- Backs the joint between a removable hatch and the fixed sheet above it, in the rear wall of a hot air duct.
- Datum: the hatch's top edge and the inside face of both sheets, which lie in one plane. The fixed sheet starts 1 above the hatch.
- The duct is 1360 wide inside.
- Resistor trays are drawn out through the hatch opening. The highest passes 25 below the datum edge.
- Load: about 170 Pa inside (estimate) pushes the hatch out. The top quarter of its 824 height falls to this joint: 170 × 1.36 × 0.206 = 48 N.
- The hatch is taken off from outside, with no access behind.
- The hatch has three 7 mm holes for M6 screws, 10 below its top edge: one at the middle and one 347.5 to each side.
- Air up to 125 °C, glowing resistors nearby, and rain when the machine stands idle.
- 100 a year.

Two thin sheets that meet edge to edge would bow apart under the fans' pressure and leak hot air. The landing is a strip behind both, with a fold to keep it straight.

It is an angle of 1.52 mm 304, laser cut and folded; paint wouldn't last in this heat. One 40 mm leg lies on the sheets, 20 over the hatch and 19 over the fixed part, to which it is spot welded. Its lower edge stays 5 mm above the trays' path.

The other 40 mm leg points into the duct and gives about 19,000 mm⁴. With 48 N spread over 1350, it bows 5 × 48 × 1350³ / (384 × 195,000 × 19,000) ≈ 0.4 mm. An unfolded strip has only 12 mm⁴.

Three holes of 8.7, at the middle and 347.5 to each side, take pressed-in M6 nuts, so the hatch's screws need no hand behind. The length of 1350 leaves 5 mm to each duct wall.

CAD program (CadQuery, mm):

```python
"""Hatch landing. Lies inside the fixed sheet and laps the hatch, whose top edge is at y = 0."""

import cadquery as cq

THIN = 1.52
CLINCH_HOLE = {4: 5.4, 6: 8.7}
BEARER_X = 695
DUCT_W = 1360
HATCH_H = 824
HATCH_FLANGE = 40
HATCH_RIB_L = DUCT_W - 10
HATCH_LAP = 20
HATCH_TOP_SCREWS = [(k * BEARER_X / 2, (HATCH_H - HATCH_LAP) / 2) for k in (-1, 0, 1)]

# Folded L with inside radius THIN
part = (
    cq.Workplane("YZ")
    .moveTo(-HATCH_LAP, 0)
    .lineTo(HATCH_LAP - 2 * THIN, 0)
    .tangentArcPoint((HATCH_LAP, -2 * THIN), relative=False)
    .lineTo(HATCH_LAP, -HATCH_FLANGE)
    .lineTo(HATCH_LAP - THIN, -HATCH_FLANGE)
    .lineTo(HATCH_LAP - THIN, -2 * THIN)
    .tangentArcPoint((HATCH_LAP - 2 * THIN, -THIN), relative=False)
    .lineTo(-HATCH_LAP, -THIN)
    .close()
    .extrude(HATCH_RIB_L / 2, both=True)
)

# Clinch holes along the hatch's top edge
part = (
    part.copyWorkplane(cq.Workplane("XY", origin=(0, -HATCH_H / 2, 0)))
    .pushPoints(HATCH_TOP_SCREWS)
    .hole(CLINCH_HOLE[6])
)

result = part
```
